Below a pair of feed rollers a straw mat must fall straight, past a swinging knife that cuts its twines. This piece guides the mat, houses the knife and ties the two side plates together.

Datum: driven roller's axis, midway between the plates; v rearward, y across, z up.
- Rollers: 30 mm across, at v 0 and -32.
- Side plates: inner faces at y ±98, with 2.9 mm tapping screws at v -40 and -27, z -21.
- Mat: 5 mm stalks, 150 mm long, falling at v -16; twines at y ±33.
- Knife: 1 mm thick, underside at z -25.25, pivot at v 2, tip radius 48, heel radius 14; it swings 175 degrees on the mat's side and pulls a twine with up to 80 N.
- Closing plates at z -26, with 2.9 mm screws at (2, ±55) and (-36, ±40).

Sand and sun, 45 °C. Twenty a year.

Funnel, throat and knife housing have to line up within a millimetre, so I make them one piece. At twenty a year it is printed, in PETG for the heat.

- The top is at z -16, 1 mm under the rollers. There the funnel is 16 mm wide; 6 mm lower it has narrowed to 8 mm, so stalks pass one at a time. The throat is 156 mm long, with 3 mm spare at each end of the mat.
- The knife's chamber is a half circle of 50 mm radius, 2 mm more than the tip, with 15 mm behind the pivot for the heel.
- The throat's walls stop 2.5 mm above the underside. This slit gives the knife 0.75 mm above and below, and is narrower than a stalk. Its lips back the twine against the pull.
- End blocks 10 mm long and bosses 8 mm across have 2.3 mm pilots for the screws. Walls are 1.8 mm, but the throat's upright sides are 2.2 mm.

It prints upside down, with the chamber open upward.

The model, in CadQuery:

```python
"""Front mat guide."""

import cadquery as cq

TAPPING_PILOT = 2.3
FRONT_MAT = 150
FEED_SPAN = 196
ROLLER_D = 30
NIP = 2
ROLLER_GAP = ROLLER_D + NIP
THROAT_V, THROAT, FUNNEL, MAT_PLAY = -ROLLER_GAP / 2, 8, (16, 6), 3
GUIDE_TOP, GUIDE_H, GUIDE_WALL, GUIDE_END, GUIDE_BOSS = -16, 10, 1.8, ((-45, -22), 10), 8
GUIDE_Z = GUIDE_TOP - GUIDE_H
GUIDE_SCREWS = [(v, GUIDE_TOP - GUIDE_H / 2) for v in (-40, -27)]
KNIFE_V = 2
KNIFE_R = 48
KNIFE_T = 1
KNIFE_PLAY = 0.75
CHAMBER_R = KNIFE_R + 2
CHAMBER_BACK = 15
SERVO_PLATE_SCREWS, COVER_SCREWS = ([(v, s * y) for s in (-1, 1)] for v, y in ((KNIFE_V, 55), (-36, 40)))


def chamber(height, wall=0):
    """The half circle that the knife sweeps, and room for its heel."""
    r = CHAMBER_R + wall
    back = KNIFE_V + CHAMBER_BACK + wall
    return (
        cq.Workplane("XY", origin=(0, 0, GUIDE_Z))
        .moveTo(KNIFE_V, -r)
        .lineTo(back, -r)
        .lineTo(back, r)
        .lineTo(KNIFE_V, r)
        .threePointArc((KNIFE_V - r, 0), (KNIFE_V, -r))
        .close()
        .extrude(height)
    )


def throat(more, reach):
    """The funnel and the slot below it, to the reach on both sides of the middle."""
    wide, narrow = FUNNEL[0] / 2 + more, THROAT / 2 + more
    return (
        cq.Workplane("XZ")
        .polyline([
            (THROAT_V - narrow, GUIDE_Z),
            (THROAT_V - narrow, GUIDE_TOP - FUNNEL[1]),
            (THROAT_V - wide, GUIDE_TOP),
            (THROAT_V + wide, GUIDE_TOP),
            (THROAT_V + narrow, GUIDE_TOP - FUNNEL[1]),
            (THROAT_V + narrow, GUIDE_Z),
        ])
        .close()
        .extrude(reach, both=True)
    )


half, (end_v, end_l) = FRONT_MAT / 2 + MAT_PLAY, GUIDE_END
base = cq.Workplane("XY", origin=(0, 0, GUIDE_Z))
screws = base.pushPoints(SERVO_PLATE_SCREWS + COVER_SCREWS)

bosses = screws.circle(GUIDE_BOSS / 2).extrude(GUIDE_H)
ends = (
    base.pushPoints([(sum(end_v) / 2, s * (FEED_SPAN - end_l) / 2) for s in (-1, 1)])
    .rect(end_v[1] - end_v[0], end_l)
    .extrude(GUIDE_H)
)
plate_v = end_v[0] + GUIDE_BOSS
plate = cq.Workplane("XY", origin=(plate_v, -FEED_SPAN / 2, GUIDE_TOP - GUIDE_WALL)).box(
    THROAT_V - plate_v, FEED_SPAN, GUIDE_WALL, centered=False
)

part = (
    chamber(GUIDE_H, GUIDE_WALL)
    .union(bosses)
    .union(ends)
    .cut(chamber(GUIDE_H - GUIDE_WALL))
    .union(plate)
    .union(throat(GUIDE_WALL + 0.4, half + GUIDE_WALL))
    .cut(throat(0, half))
    .cut(chamber(KNIFE_T + 2 * KNIFE_PLAY))  # a slit narrower than a stalk, whose lips back the twine
    .cut(screws.circle(TAPPING_PILOT / 2).extrude(GUIDE_H))
)
for s in (-1, 1):
    part = part.cut(
        cq.Workplane("XZ", origin=(0, s * FEED_SPAN / 2, 0))
        .pushPoints(GUIDE_SCREWS)
        .circle(TAPPING_PILOT / 2)
        .extrude(end_l, both=True)
    )

result = part
```
